A cart's front lifting eyes sit on two slim posts, and each post needs bracing against a cross beam. The post is 60 × 60 × 6 mm hollow section with 12 mm outer corner radii, welded at its foot. The eye bolt, a DIN 580 M20, seats 528 mm above the foot, and the middle of its ring, where the sling pulls, is at 563 mm. The beam is 160 × 160 mm with 20 mm corner radii. Its face lies 20 mm from the post's, and it spans heights of 200 to 360 mm above the foot.

With slings at 45 degrees, an eye sees 6.5 kN upward and as much sideways, toward the beam. All members are S235, welded and then painted. We build 60 carts a year with two posts each.

Unbraced, the sideways pull bends the post's foot with 6.5 × 0.563 = 3.7 kN m, about 196 MPa in this section. That is too close to yield for a lifting point.

A block in the 20 mm gap props the post. It measures 36 × 120 mm and is laser cut from 20 mm S235 plate, so the plate's thickness fills the gap without machining. Those are exactly the flats between the corner radii: 60 − 24 on the post and 160 − 40 on the beam. It therefore bears fully on both, and the radii leave room for the welds.

Centred on the beam, it ends 340 mm above the foot. The sling then pulls 223 mm above the block, and the post sees 1.45 kN m, about 78 MPa. The block itself carries some 13 kN over 4320 mm², about 3 MPa.

CAD program (CadQuery, mm):

```python
"""Post tie, drawn lying flat: x runs across the post, y up it, and z from the post's face to the beam's.

The origin is the middle of the face on the post, 280 mm above the post's foot.
"""

import cadquery as cq

FORK_X = (430, 1480)
WEB_X = (640, 2100)  # the cross beams' faces toward the middle of the cart
DECK_BEAM = (160, 160, 10)
SQUARE = (60, 60, 6)  # posts and legs
LIFT_X = (FORK_X[0], 2212)
POST_TIE = (36, 120)  # welded between a front post and the deck beam, against the pull of the slings
TIE_THICKNESS = WEB_X[0] - DECK_BEAM[0] - LIFT_X[0] - SQUARE[0] / 2

tie = cq.Workplane("XY").box(*POST_TIE, TIE_THICKNESS, centered=(True, True, False))

result = tie
```
